A gloved hand opens and shuts this cap on a drone's pesticide tank at every refill. Measured up from the cap's lower rim when shut, the tank's collar has a male M135 x 3 thread from 1 to 13 mm and ends in a flat lip, 124 to 130.5 mm across, at 19.5 mm. A 3 mm sponge ring of 118 mm bore seals on that lip. An M10 breather valve with a 7 mm stud screws into the centre from above, and a tether turns round its shoulder. The liquid sloshes against the cap in flight, sun and chemicals attack it, and production is 300 a year.

The sponge ring sets the depth: the roof's underside lies 21.6 mm above the rim, 2.1 mm over the lip, so the 3 mm ring is squeezed by 0.9 mm. Outside, the cap is 141 mm across, which leaves 2.7 to 3 mm of wall behind the thread, and 25 mm high.

PP resists the chemicals and moulds well. Plain PP turns brittle in the sun, so the cap needs a black, UV-stabilised grade. A moulded thread would need an unscrewing core, too much tooling for 300 a year. The blank therefore comes off a plain core, and the M135 x 3 thread is cut on a lathe, with a 4 mm relief for the tool to run out. Eight shallow scallops give a glove its grip. A 16 mm boss under the centre deepens the breather's thread to 6.5 mm.

The part in CadQuery (millimetres):

```python
"""Tank cap."""

import cadquery as cq

CAP_THREAD = 135
CAP_PITCH = 3
CAP_D = 141
CAP_H = 25
CAP_ROOF = 3.4
CAP_LOBES = 8

CAP_CORE, CAP_BORED, CAP_BOSS, VENT_THREAD = CAP_THREAD - 1.1 * CAP_PITCH, 19, (16, 6.5), 10
CAP_RELIEF = (CAP_THREAD + 0.2, 4)


def cap_blank():
    """The cap as moulded, from its rim at z = 0."""
    r, roof = CAP_D / 2, CAP_H - CAP_ROOF
    blank = (
        cq.Workplane("XZ")
        .polyline([
            (CAP_CORE / 2, 0), (r, 0), (r - 0.5, CAP_H - 3), (r - 3, CAP_H),
            (r - 14, CAP_H), (r - 15, CAP_H - 1), (18, CAP_H - 1), (17, CAP_H), (4, CAP_H),
            (4, CAP_H - CAP_BOSS[1]), (CAP_BOSS[0] / 2 - 0.2, CAP_H - CAP_BOSS[1]),
            (CAP_BOSS[0] / 2, roof), (CAP_CORE / 2 - 0.4, roof),
        ])
        .close()
        .revolve(360, (0, 0, 0), (0, 1, 0))
    )
    # finger scallops
    scallop = cq.Solid.makeCone(40, 42, 10)
    scallops = (
        cq.Workplane("XY", origin=(0, 0, CAP_H - 9))
        .polarArray(r + 39.5, 0, 360, CAP_LOBES)
        .eachpoint(lambda loc: scallop.moved(loc))
    )
    return blank.cut(scallops)


def make_tank_cap():
    thread = cq.Workplane("XY").circle(CAP_THREAD / 2).extrude(CAP_BORED - CAP_RELIEF[1])
    # the thread's relief
    relief = (
        cq.Workplane("XY", origin=(0, 0, CAP_BORED - CAP_RELIEF[1]))
        .circle(CAP_RELIEF[0] / 2)
        .circle(CAP_BOSS[0])
        .extrude(CAP_RELIEF[1])
    )
    vent = cq.Workplane("XY").circle(VENT_THREAD / 2).extrude(CAP_H)
    return cap_blank().cut(thread).cut(relief).cut(vent)


result = make_tank_cap()
```
